A soft silicone wedge sits between two carbon springs in the heel of a prosthetic foot, and something must keep it from creeping out backward when the gap opens by 2 mm at toe-off. The part sits on the flat underside of the upper spring, on the centreline, 66 mm behind that spring's front edge. The gap is 7.7 mm deep there and 5.3 mm deep 5 mm further forward, and silicone must remain underneath. The wedge is pushed on from behind by thumb and pulled off the same way, its socket being moulded to suit; the carbon must not be drilled here, where it bends. We need 1,000 a year.

With no hole allowed in the spring, the part is bonded to its underside, so I make it a plain round button with a flat top. Being round, it needs no aligning when it is glued.

Holding the wedge against sliding would take only a peg, but at toe-off the wedge can also drop by 2 mm. The button therefore widens downward, from 7 mm at the spring to 10 mm at its rim, and the wedge hangs on that cone. The silicone can't ride over this slope, which draws it up against the spring. The socket therefore opens toward the wedge's thin end through a throat 0.5 mm a side narrower than the button, and this spreads sideways when the fitter pushes or pulls.

It is 2.5 mm high, which leaves about half of the 5.3 mm gap at its front edge to the silicone. The rim has a straight edge of 0.6 mm.

Polycarbonate is tough and bonds well. The button is injection moulded and parted at its broad face, from which the cone draws freely.

The part in CadQuery (millimetres):

```python
"""Wedge retainer."""

import cadquery as cq

BUTTON_D = 10
BUTTON_NECK = 7
BUTTON_H = 2.5
BUTTON_RIM = 0.6

# Half the retainer's section, from the upper spring's underside down.
button = [
    (0, -BUTTON_H),
    (BUTTON_D / 2, -BUTTON_H),
    (BUTTON_D / 2, BUTTON_RIM - BUTTON_H),
    (BUTTON_NECK / 2, 0),
    (0, 0),
]

stop = cq.Workplane("XZ").polyline(button).close().revolve(360, (0, 0, 0), (0, 1, 0))

result = stop
```
